- The last gear of a welding lathe's spindle drive; it turns the spindle at up to 16 rpm, both ways.
- Ratio 4:1 from a pinion whose axis lies 90 mm from the spindle's.
- Torque on the spindle: 100 N m rated, 200 N m peak.
- Spindle seat: 41.96 mm, with a square-ended key 12 x 8 x 20 whose top stands 24 mm from the axis.
- Along the spindle the gear is clamped between two rings, 22 mm apart. One is 80 mm across, the other 55.
- Slow seams show every jerk, so play at the teeth must be small and even all round.
- Greased, inside a closed housing.
- 80 a year.

Centre distance and ratio give pitch circles of 36 and 144 mm. Module 2 makes that 18 and 72 teeth. Module 3 would leave the pinion 12, which are undercut at 20°.

At peak the teeth carry 200/0.072 = 2,780 N. Over the 22 mm width that bends them with about 2,780/(22 × 2 × 0.43) = 147 MPa, which C45 takes. The teeth are induction hardened against wear.

The blank is turned and bored in one chucking and hobbed on its bore, so the teeth run true to the seat. The bore is ground after hardening, to 42 mm, with the gear held by its teeth at the pitch circle, so that the two stay true to each other. Each tooth is 0.08 mm thin at the pitch circle, for a little play.

The keyway is broached right through, 12 mm wide, to 24.3 mm from the axis, which clears the key's top by 0.3 mm. The key's flank takes about 120 MPa at peak. The body stays a plain disc, with both mouths of the bore chamfered to go over the seat.

The part in FreeCAD (millimetres):

```python
"""Wheel."""

import math
import FreeCAD as App
import Part
from FreeCAD import Vector

LEAD_IN = 0.5  # chamfer at both mouths of the bore
WHEEL_W = 22
WHEEL_BORE = 42
KEY_W = 12
MODULE = 2
WHEEL_TEETH = 72
BACKLASH = 0.08
PZ = Vector(0, 0, 1)
NZ = Vector(0, 0, -1)


def seat(body, spot, way, d, depth):
    """A fitted bore with its lead-in."""
    body = body.cut(Part.makeCylinder(d / 2, depth, spot, way))
    for mouth, inward in ((spot, way), (spot + way * depth, way * -1)):
        body = body.cut(Part.makeCone(d / 2 + LEAD_IN, d / 2, LEAD_IN, mouth, inward))
    return body


def gear_outline(teeth):
    """Involute teeth of 20 degrees, the first on x."""
    pressure, pitch_r = math.radians(20), MODULE * teeth / 2
    base_r, root_r, tip_r = pitch_r * math.cos(pressure), pitch_r - 1.25 * MODULE, pitch_r + MODULE

    def flank(r, tooth, side):
        roll = math.acos(min(base_r / r, 1))
        half = (math.pi * MODULE / 2 - BACKLASH) / (2 * pitch_r) + math.tan(pressure) - pressure - math.tan(roll) + roll
        angle = 2 * math.pi * tooth / teeth + side * half
        return Vector(r * math.cos(angle), r * math.sin(angle), 0)

    foot_r = max(base_r, root_r)
    mid_r = (foot_r + tip_r) / 2
    edges = []
    for k in range(teeth):
        if root_r < foot_r:
            edges.append(Part.makeLine(flank(root_r, k, -1), flank(foot_r, k, -1)))
        edges.append(Part.Arc(*[flank(r, k, -1) for r in (foot_r, mid_r, tip_r)]).toShape())
        edges.append(Part.makeLine(flank(tip_r, k, -1), flank(tip_r, k, 1)))
        edges.append(Part.Arc(*[flank(r, k, 1) for r in (tip_r, mid_r, foot_r)]).toShape())
        if root_r < foot_r:
            edges.append(Part.makeLine(flank(foot_r, k, 1), flank(root_r, k, 1)))
        edges.append(Part.makeLine(flank(root_r, k, 1), flank(root_r, (k + 1) % teeth, -1)))
    return Part.Face(Part.Wire(edges))


ORIGIN = Vector(0, 0, 0)
WHEEL_KEYWAY = WHEEL_BORE / 2 + 3.3

wheel = gear_outline(WHEEL_TEETH).extrude(PZ * WHEEL_W)
wheel = seat(wheel, ORIGIN, PZ, WHEEL_BORE, WHEEL_W)
wheel = wheel.cut(Part.makeBox(WHEEL_KEYWAY, KEY_W, WHEEL_W, Vector(0, -KEY_W / 2, 0)))

result = wheel
Part.show(result)
```
